This part turns the tool turret of a lathe in steps of 30 degrees, at up to 120 degrees a second, with 660 N m in normal use and 1,400 N m at peak. It sits on a 135 mm shaft, and its height is counted from the top of a bearing's inner ring on which it rests. A parallel key 36 mm wide and 40 mm long stands 8.1 mm proud of the shaft from 4.5 mm up, and a locknut 175 mm across clamps the part from above, on a thread that starts at 47 mm. The driving pinion has 18 teeth of module 3, runs 189 mm from the shaft's axis, and is toothed from 6 to 50 mm. The housing is bored 350 mm, with its floor level with the datum. Grease lubrication; 20 a year.

Centre distance and module settle the teeth: 2 × 189/3 − 18 = 108, with a tip diameter of 330 mm, 10 mm clear of the housing all round. The toothed body is 40 mm wide, from 8 to 48 mm, inside the pinion's length. At peak the teeth carry 1,400/0.162 = 8.6 kN. By Lewis that is 8,600/(40 × 3 × 0.45), about 160 MPa, modest for case-hardened 20MnCr5. The hard case is there for wear under constant starting and stopping.

A collar 155 mm across and 8 mm high rests on the inner ring and lifts the body off the housing floor. The nut presses on the top face.

The blank is turned, broached, milled, hobbed, case-hardened 0.5 mm deep and ground. The keyway runs right through, so a broach can cut it. It cuts right through the collar on that side: its corners lie 78.0 mm from the axis, and the collar ends at 77.5 mm. Left there, the rim outside the keyway is a sliver 31 mm long and at most 1.6 mm thick that hangs from the body alone; its thin ends harden right through and can break off into the bearing below. So, before hardening, the collar is milled away over the keyway's full 36 mm, up to the body. I accept the gap because the collar is there for the end load, and over nine tenths of it remain. Without the collar's share, the key's flank sees 20.7 kN on 36.5 × 8.1 = 296 mm², or 70 MPa.

The part in CadQuery (millimetres):

```python
"""Index gear. The brief's datum, the top of the bearing's inner ring, lies at z = 512 here."""

import math
import cadquery as cq

KEY = {22: (6, 6, 2.8), 24: (8, 7, 3.3), 25: (8, 7, 3.3), 32: (10, 8, 3.3), 60: (18, 11, 4.4), 135: (36, 20, 8.4), 210: (50, 28, 11.4)}  # DIN 6885 by shaft: width, height, depth in the hub
PLAY = 0.04
TURRET_BEARING = (140, 190, 32)
TURRET_BEARING_ZS = (290, 480)
TURRET_LOCKNUT = (135, 175, 25)
MODULE = 3
GEAR_TEETH = 108
BACKLASH = 0.15
GEAR_Z = (520, 560)
GEAR_FLOOR = TURRET_BEARING_ZS[1] + TURRET_BEARING[2]


def extent(span):
    return span[1] - span[0]


def spread(span, count):
    return [span[0] + extent(span) * k / (count - 1) for k in range(count)]


def disc(d, span):
    return cq.Workplane("XY", origin=(0, 0, span[0])).circle(d / 2).extrude(extent(span))


def keyway(d, span):
    width, _, in_hub = KEY[d]
    return cq.Workplane("XY", origin=(0, 0, span[0])).box(
        d / 2 + in_hub, width, extent(span), centered=(False, True, False)
    )


def collar_gap(d, span):
    """As wide as the keyway and out past the collar's rim, so that no sliver is left outside the keyway."""
    return cq.Workplane("XY", origin=(0, 0, span[0])).box(d, KEY[d][0], extent(span), centered=(False, True, False))


def spur_teeth(count, span):
    """Involute teeth, 20 degrees."""
    pitch, pressure = MODULE * count / 2, math.radians(20)
    base, root, tip = pitch * math.cos(pressure), pitch - 1.25 * MODULE, pitch + MODULE

    def polar(r, angle):
        return r * math.cos(angle), r * math.sin(angle)

    def flank(tooth, side, r):
        roll = math.acos(base / r)
        half = (math.pi * MODULE - BACKLASH) / 4 / pitch + math.tan(pressure) - pressure - math.tan(roll) + roll
        return polar(r, 2 * math.pi * tooth / count + side * half)

    radii = spread((root, tip), 5)
    outline = cq.Workplane("XY", origin=(0, 0, span[0])).moveTo(*flank(0, -1, root))
    for k in range(count):
        rising = [flank(k, -1, r) for r in radii]
        falling = [flank(k, 1, r) for r in reversed(radii)]
        outline = (
            outline.spline(rising[1:], includeCurrent=True)
            .threePointArc(polar(tip, 2 * math.pi * k / count), falling[0])
            .spline(falling[1:], includeCurrent=True)
            .threePointArc(polar(root, 2 * math.pi * (k + 0.5) / count), flank(k + 1, -1, root))
        )
    return outline.close().extrude(extent(span))


result = (
    spur_teeth(GEAR_TEETH, GEAR_Z)
    .union(disc(155, (GEAR_FLOOR, GEAR_Z[0])).cut(collar_gap(TURRET_LOCKNUT[0], (GEAR_FLOOR, GEAR_Z[0]))))
    .cut(disc(TURRET_LOCKNUT[0] + PLAY, (GEAR_FLOOR, GEAR_Z[1])))
    .cut(keyway(TURRET_LOCKNUT[0], (GEAR_FLOOR, GEAR_Z[1])))
)
```
